- Carries a small wheel at the tip of a sprung arm, in a pipeline inspection pig that runs in oil or gas.
- Datum: the wheel's middle plane.
- The arm's two cheeks have 14 mm holes. Their inner faces are 22.2 mm apart and their outer faces 34 mm.
- A ball bearing, 10 mm bore and 12 mm wide, is centred on the datum. Its inner ring must not turn or shift.
- On one side a bronze sleeve, 14 mm outside, 10 mm inside and 11 mm long, fills the cheek and reaches the bearing. The other side is open to this part.
- It goes in from one side, with the wheel already between the cheeks.
- Wheel load: 590 N with the arm folded, with blows from weld beads.
- The folded arm passes through a bracket 53 mm wide.
- 260 a year.

A plain 10 mm pin would be loose in the open cheek's 14 mm hole, and nothing would hold the bearing on that side. I give the axle a head that does the same work as the sleeve opposite.

The head is 14.03 mm across and 11 mm long, a press fit in the cheek. It fills the 5.9 mm of metal and stands 5.1 mm further in, so its shoulder meets the bearing's inner ring. The ring is then held between head and sleeve. The shank is 10.004 mm, tight enough to keep the ring from creeping. The whole axle is 34 mm long, flush with the cheeks.

At 590 N the shank bends with about 3.3 N m, or 33 MPa, so the blows have plenty in reserve.

These fits need grinding. I turn the axle from 420 stainless with 0.15 mm a side left on, harden it and grind it. The ends have 0.5 mm chamfers as lead-ins, and a 60° centre hole, 5 mm across at its mouth, with a 2 mm pilot to a depth of 5 mm.

Grinding sets two details. A plain 5 mm hole, 3 mm deep, can't seat a grinding centre: a 60° point needs 4.3 mm of depth to meet a 5 mm rim, and strikes the floor at 3 mm. In the centre hole the point bears on the cone, and its tip stays 0.7 mm clear of the pilot's floor. And no wheel can grind a sharp corner between shank and head. I give it a radius of 0.2 mm, and no more, to clear the 0.3 mm corner of the bearing's ring.

The part in build123d (millimetres):

```python
"""Axle."""

from math import radians, sin, tan
from build123d import *

def sind(angle):
    return sin(radians(angle))


def tand(angle):
    return tan(radians(angle))


EDGE = 0.5  # lead-in on turned edges
AXLE_D = 10
AXLE_SEAT = 14
ARM_TIP_W = 34
AXLE_CENTRE = (5, 2, 5)  # 60° centre holes for grinding: mouth, pilot and depth
AXLE_FILLET = 0.2  # at most, to clear the 0.3 corner of the bearing's ring
BEARING_W = 12
AXLE_SHANK_D, AXLE_HEAD_D = AXLE_D + 0.004, AXLE_SEAT + 0.03  # 10 k5, 14 s6
AXLE_HEAD = (ARM_TIP_W - BEARING_W) / 2  # the axle's head and a sleeve, each pressed into a cheek, hold the bearing between them
HALF = Plane.XZ


def outline(points, plane=Plane.XY, edge=0):
    """A face through the points. A third number rounds that corner; edge breaks the square outside corners."""
    ring = [Vector(*p[:2]) for p in points]
    way = sum(a.cross(b).Z for a, b in zip(ring, ring[1:] + ring[:1]))
    corners = []
    for k, here in enumerate(ring):
        back, ahead = (ring[k - 1] - here).normalized(), (ring[(k + 1) % len(ring)] - here).normalized()
        half = back.get_angle(ahead) / 2
        if len(points[k]) > 2:
            radius = points[k][2]
            middle = here + (back + ahead).normalized() * (radius / sind(half) - radius)
            corners.append([here + back * (radius / tand(half)), middle, here + ahead * (radius / tand(half))])
        elif edge and abs(half - 45) < 1e-6 and ahead.cross(back).Z * way > 0 and here.X > 0:
            corners.append([here + back * edge, here + ahead * edge])
        else:
            corners.append([here])
    edges = []
    for corner, following in zip(corners, corners[1:] + corners[:1]):
        if len(corner) > 1:
            edges.append(Edge.make_three_point_arc(*corner) if len(corner) == 3 else Edge.make_line(*corner))
        if (following[0] - corner[-1]).length > 1e-6:
            edges.append(Edge.make_line(corner[-1], following[0]))
    face = Face(Wire(edges))
    return plane * (face if face.normal_at().Z > 0 else -face)


def bore(planes, d, depth):
    """Flat-bottomed holes in the part that is being built."""
    with Locations(*planes):
        Cylinder(d / 2, depth, align=(Align.CENTER, Align.CENTER, Align.MAX), mode=Mode.SUBTRACT)


stock = 0

shank, head, end = AXLE_SHANK_D / 2 + stock, AXLE_HEAD_D / 2 + stock, ARM_TIP_W / 2
with BuildPart() as axle:
    revolve(outline([(0, -end), (shank, -end), (shank, end - AXLE_HEAD, AXLE_FILLET), (head, end - AXLE_HEAD), (head, end), (0, end)], HALF, EDGE + stock))
    mouth, pilot, depth = AXLE_CENTRE
    ends = [Plane((0, 0, way * end), z_dir=(0, 0, way)) for way in (1, -1)]
    bore(ends, pilot, depth)
    with Locations(*ends):  # the cone's tip ends within the pilot
        Cone(0, mouth / 2, mouth / 2 / tand(30), align=(Align.CENTER, Align.CENTER, Align.MAX), mode=Mode.SUBTRACT)

result = axle.part
```
